Design the door of a robot's control box, 300 a year, for a moulding shop with dust in the air. The box front is 480 mm long and 173 mm high; measured from its lower corner at the fan end, six M4 nuts sit in its lips at 30, 240 and 450 along, 11 and 162 up, and the fan in that end wall draws air out. The door carries a snap-in inlet filter (92 mm square cut-out, 105 mm face), a 22 mm emergency stop button that reaches 47 mm deep, and an M4 earth stud, while the controller's plugs and their cables fill the space behind it from 68 to 312 mm along.

The box's lips already stiffen the opening, so the door can be a flat 1.5 mm DC01 sheet, laser-cut and powder coated, with no bends. It covers the full 480 x 173 mm front.

The fan draws air out, so a door that lay bare on the lips would let dusty air in round the rim, past the filter. A self-adhesive EPDM foam strip, 14 x 2 mm, therefore runs all round the back. It is flush with the edges, since at the box's ends only the 2 mm edge of the wall meets it, and it is pierced for the six screws, with 8 mm of foam left outside each hole. The screws squeeze it to 1.4 mm. They are M4 x 8: sheet and foam take 2.9 mm and the lip with its nut 4 mm, so M4 x 6 would end 0.9 mm short.

The plugs decide where the deep parts go. The stop button sits at 54 mm along, so its 20 mm body ends at 64, short of the first plug. It is also close to the end screws, where the sheet gives least when the button is struck. The filter opening runs from 342 to 434 mm, beyond the last plug and far from the fan, so air sweeps most of the box's length.

The six screw holes are 5.5 mm for M4, which allows 0.75 mm of error each way between door and nuts. A separate 4.5 mm hole takes the earth stud. Powder coating insulates, so a 12 mm spot round this hole is masked on the inside, where the earth wire's eye must lie on bare steel.

CAD program (FreeCAD, mm):

```python
"""Control box door."""

import FreeCAD as App
import Part
from FreeCAD import Vector

X = Vector(1, 0, 0)


def about(middle, half):
    return middle - half, middle + half


CLEAR = {3: 3.4, 4: 4.5, 5: 5.5, 6: 6.6, 8: 9, 10: 11, 12: 14}
SKIN = 1.5
BOX_H = 173
BOX_L = 480
DOOR_SCREWS = (30, 240, 450), (11, BOX_H - 11)
STOP_AT = (54, 112)
FILTER_AT = (388, 86.5)
FILTER_CUT = 92
DOOR_EARTH = (318, 130)


def plate(u, v, radius):
    """A sheet of the skin's thickness over these y and z, with rounded corners."""
    box = Part.makeBox(SKIN, u[1] - u[0], v[1] - v[0], Vector(0, u[0], v[0]))
    corners = [e for e in box.Edges if e.BoundBox.XLength > SKIN / 2]
    return box.makeFillet(radius, corners)


def drill(y, z, d):
    return Part.makeCylinder(d / 2, SKIN, Vector(0, y, z), X)


# After coating, a 14 x 2 foam strip is stuck all round the back, which is x = 0
door = plate((0, BOX_L), (0, BOX_H), 3)
cuts = [plate(*[about(at, FILTER_CUT / 2) for at in FILTER_AT], 1)]
cuts += [drill(y, z, CLEAR[5]) for y in DOOR_SCREWS[0] for z in DOOR_SCREWS[1]]
cuts.append(drill(*STOP_AT, 22.3))
cuts.append(drill(*DOOR_EARTH, CLEAR[4]))

result = door.cut(cuts)
Part.show(result)
```
